- 500,000 a year, for a plastic blank that fills a server's drive bay. This part earths the bay's mouth to the steel around it.
- Datum, mm: x from the middle, y rearward from the front, z from mid-height.
- It goes into the frame from behind and seats at y 20.5 on 1.2 diameter pins at x ±10.9, z 0 and x ±43.4, z ±10.15.
- Frame's top and bottom faces: z ±13.05, 1.2 thick. Eight windows in each, 6.2 wide, y 10 to 18.7, at 10.9 pitch about the middle.
- Side ports: 6.5 high at z 0, from y 13 to 41.6 (right) and 47 (left), each with a seat at x ±50.6, y 13 to 16.
- The right side wall, inner face x 49, swings in 0.8 at y 20.5.
- Steel to touch: 0.4 to 1.0 beyond the top and bottom faces; side walls at x ±53.65, ±0.25 play.
- Neighbours slide past rearward. Ten years at 45 °C.

Every contact has to spring for ten years and share one earth, so I make them all from a single sheet: full-hard 301 stainless, 0.15 mm, formed in a progressive die.

A plate 21 mm high carries eight fingers above and eight below. Each is 5 mm wide and rises 1.9 mm beyond the frame, enough for the 1.0 mm gap. Slits 5 mm long free their roots and lengthen the spring. The front slope is 35 degrees, so that a passing neighbour presses the finger down, and the tip turns down inside the window, where it can't snag.

At each side a wing runs back, folds out through the port and returns forward as a bowed leaf, propped on the seat by its heel. The right wing slants inward to leave the moving wall its room.

One pin hole is round and locates the sheet. The other is 0.4 mm longer, and the corner pins sit in open notches, so the pins don't fight each other.

CAD program (FreeCAD, mm):

```python
"""Shield. Here z runs from the frame's underside, so the brief's z 0 lies at MID."""

from math import atan2, copysign, cos, radians, tan

import FreeCAD as App
import Part
from FreeCAD import Vector

HEIGHT, DEPTH = 26.1, 68
MID = HEIGHT / 2
FINGERS, PITCH = 8, 10.9
FINGER_X = [(i - (FINGERS - 1) / 2) * PITCH for i in range(FINGERS)]
STAY_X = (PITCH, -PITCH)
POST_X = 43.4
PIN_D = 1.2
SEAT_X = 50.6
SHEET, PLATE_Y, PLATE_H = 0.15, 20.5, 21  # full-hard strip; the back plate fills the frame
ROOT_H, RELIEF = 11, 0.6  # slits free each finger down to this band of the plate
STAKE_HOLE, STAKE_SLOT = PIN_D + 0.2, 0.4  # the hole on the right stay locates; that on the left is this much longer
NOTCH_W, NOTCH_DEPTH = 1.7, 1.1  # in the plate's edges, for the posts' pins
PILOT_D, PILOT_X = 3, (-2 * PITCH, 2 * PITCH)  # the die's pilots and the loading tool hold the plate here
FINGER_W, CREST_Y, RISE = 5, 14.3, 1.9
FRONT_SLOPE = radians(35)  # a neighbour meets it on its way in
REAR_SLOPE = radians(40)  # runs straight to the root, close under the window's edge, which cams the finger down
HEEL_DROP, TIP = 0.1, 1  # each free tip is turned down inside its window, where nothing can snag it
ROOT_R, CREST_R, HEEL_R = 0.9, 1.6, 0.8
FINGER_RADII = (ROOT_R, CREST_R, HEEL_R)
ROOT_Y, PEAK = PLATE_Y + SHEET, MID + RISE + CREST_R * (cos((REAR_SLOPE - FRONT_SLOPE) / 2) / cos((REAR_SLOPE + FRONT_SLOPE) / 2) - 1)
HEEL_Y, HEEL_Z = CREST_Y - (PEAK - MID + HEEL_DROP) / tan(FRONT_SLOPE), MID - HEEL_DROP
FINGER_PATH = [(ROOT_Y, 0), (ROOT_Y, PEAK - (ROOT_Y - CREST_Y) * tan(REAR_SLOPE)), (CREST_Y, PEAK), (HEEL_Y, HEEL_Z), (HEEL_Y, HEEL_Z - TIP)]
LEAF_W, LEAF_ROOT_X, LEAF_CREST = 5.5, 51.3, (55.1, 23)
LEAF_HEEL, LEAF_TIP = (SEAT_X, 15.1), (SEAT_X + 0.3, 14)  # the tip is turned up, so that a round heel slides on the seat
FOLD_R, BOW_R = 1.2, 6
LEAF_RADII = (FOLD_R, FOLD_R, FOLD_R, BOW_R, FOLD_R)
WING_X, WING_SETBACK = 48.7, 2.5  # a wing ends close to the arm, and narrows to its leaf this far before the fold
RIGHT_WING = (47.8, 31.5)  # x of the plate's end and y of the fold; the wing slants to leave the latch room to swing
LEFT_WING = (48.4, 40)  # the same on the left, where the leaf is longer


def wing_path(end_x, fold_y):
    """From the middle of the back plate, rearward along the arm, out through its port, and forward over the leaf."""
    return [(0, PLATE_Y), (end_x, PLATE_Y), (WING_X, fold_y), (LEAF_ROOT_X, fold_y), LEAF_CREST, LEAF_HEEL, LEAF_TIP]


def left_of(start, end):
    """The sheet's thickness, as a step to the left of a line."""
    along = (end - start).normalize()
    return Vector(-along.y, along.x, 0) * SHEET


def bent(path, radii):
    """The sheet's section, which lies to the left of a path."""
    points = [Vector(x, y, 0) for x, y in path]
    near, far = [], []  # start, middle and end of each bend, on the path and on the sheet's other face
    for before, corner, after, radius in zip(points, points[1:], points[2:], radii):
        u, v = (corner - before).normalize(), (after - corner).normalize()
        turn = atan2(u.cross(v).z, u.dot(v))
        setback = radius * tan(abs(turn) / 2)
        inward = (v - u).normalize()
        centre = corner + inward * (radius / cos(turn / 2))
        arc = [corner - u * setback, centre - inward * radius, corner + v * setback]
        scale = 1 - copysign(SHEET, turn) / radius
        near.append(arc)
        far.append([centre + (p - centre) * scale for p in arc])

    section, here = [], points[0]
    for start, middle, end in near:
        section += [Part.LineSegment(here, start), Part.Arc(start, middle, end)]
        here = end
    last = points[-1] + left_of(points[-2], points[-1])
    section += [Part.LineSegment(here, points[-1]), Part.LineSegment(points[-1], last)]
    here = last
    for start, middle, end in reversed(far):
        section += [Part.LineSegment(here, end), Part.Arc(end, middle, start)]
        here = start
    first = points[0] + left_of(points[0], points[1])
    section += [Part.LineSegment(here, first), Part.LineSegment(first, points[0])]
    return Part.Face(Part.Wire([curve.toShape() for curve in section]))


def wing(end_x, fold_y):
    """Half of the back plate with its wing and leaf, drawn on the right."""
    section = bent(wing_path(end_x, fold_y), LEAF_RADII)
    half = section.translated(Vector(0, 0, MID - PLATE_H / 2)).extrude(Vector(0, 0, PLATE_H))
    shoulder, edge = fold_y - WING_SETBACK, WING_X + SHEET
    outline = [(edge, 0), (DEPTH, 0), (DEPTH, DEPTH), (0, DEPTH), (0, shoulder), (edge, shoulder), (edge, 0)]
    waste = Part.Face(Part.makePolygon([Vector(x, y, MID + LEAF_W / 2) for x, y in outline])).extrude(Vector(0, 0, MID))
    return half.cut(waste).cut(waste.mirror(Vector(0, 0, MID), Vector(0, 0, 1)))


def slot(x, z, length, width, angle=0):
    """A cutter for a round-ended slot in the back plate, with z from the plate's middle."""
    r = width / 2
    s = length / 2 - r
    a, b, c, d = Vector(-s, 0, -r), Vector(s, 0, -r), Vector(s, 0, r), Vector(-s, 0, r)
    outline = [
        Part.LineSegment(a, b),
        Part.Arc(b, Vector(s + r, 0, 0), c),
        Part.LineSegment(c, d),
        Part.Arc(d, Vector(-s - r, 0, 0), a),
    ]
    cutter = Part.Face(Part.Wire([curve.toShape() for curve in outline])).extrude(Vector(0, SHEET, 0))
    return cutter.rotated(Vector(0, 0, 0), Vector(0, 1, 0), angle).translated(Vector(x, PLATE_Y, MID + z))


def hole(x, diameter):
    """A cutter for a round hole at mid-height of the back plate."""
    return Part.makeCylinder(diameter / 2, SHEET, Vector(x, PLATE_Y, MID), Vector(0, 1, 0))


# one above, one below
section = bent(FINGER_PATH, FINGER_RADII)
section.Placement = App.Placement(Vector(-FINGER_W / 2, 0, 0), App.Rotation(Vector(1, 1, 1), 120))  # x to y, y to z
fingers = section.extrude(Vector(FINGER_W, 0, 0))
fingers = fingers.fuse(fingers.mirror(Vector(0, 0, 0), Vector(0, 0, 1))).removeSplitter()

window_z = (ROOT_H + PLATE_H) / 2
windows = [
    Part.makeBox(FINGER_W, SHEET, PLATE_H, Vector(x - FINGER_W / 2, PLATE_Y, MID + z - PLATE_H / 2))
    for x in FINGER_X
    for z in (-window_z, window_z)
]
slit_x = (FINGER_W + RELIEF) / 2
slits = [slot(x + dx, z, PLATE_H, RELIEF, 90) for x in FINGER_X for dx in (-slit_x, slit_x) for z in (-window_z, window_z)]
stakes = [hole(STAY_X[0], STAKE_HOLE), slot(STAY_X[1], 0, STAKE_SLOT + STAKE_HOLE, STAKE_HOLE)]
notches = [slot(x, z, 2 * NOTCH_DEPTH, NOTCH_W, 90) for x in (-POST_X, POST_X) for z in (-PLATE_H / 2, PLATE_H / 2)]
pilots = [hole(x, PILOT_D) for x in PILOT_X]

shield = wing(*RIGHT_WING).fuse(wing(*LEFT_WING).mirror(Vector(0, 0, 0), Vector(1, 0, 0))).removeSplitter()
shield = shield.cut(windows).cut(slits).cut(stakes + notches + pilots)
shield = shield.multiFuse([fingers.translated(Vector(x, 0, MID)) for x in FINGER_X])

result = shield.removeSplitter()
Part.show(result)
```
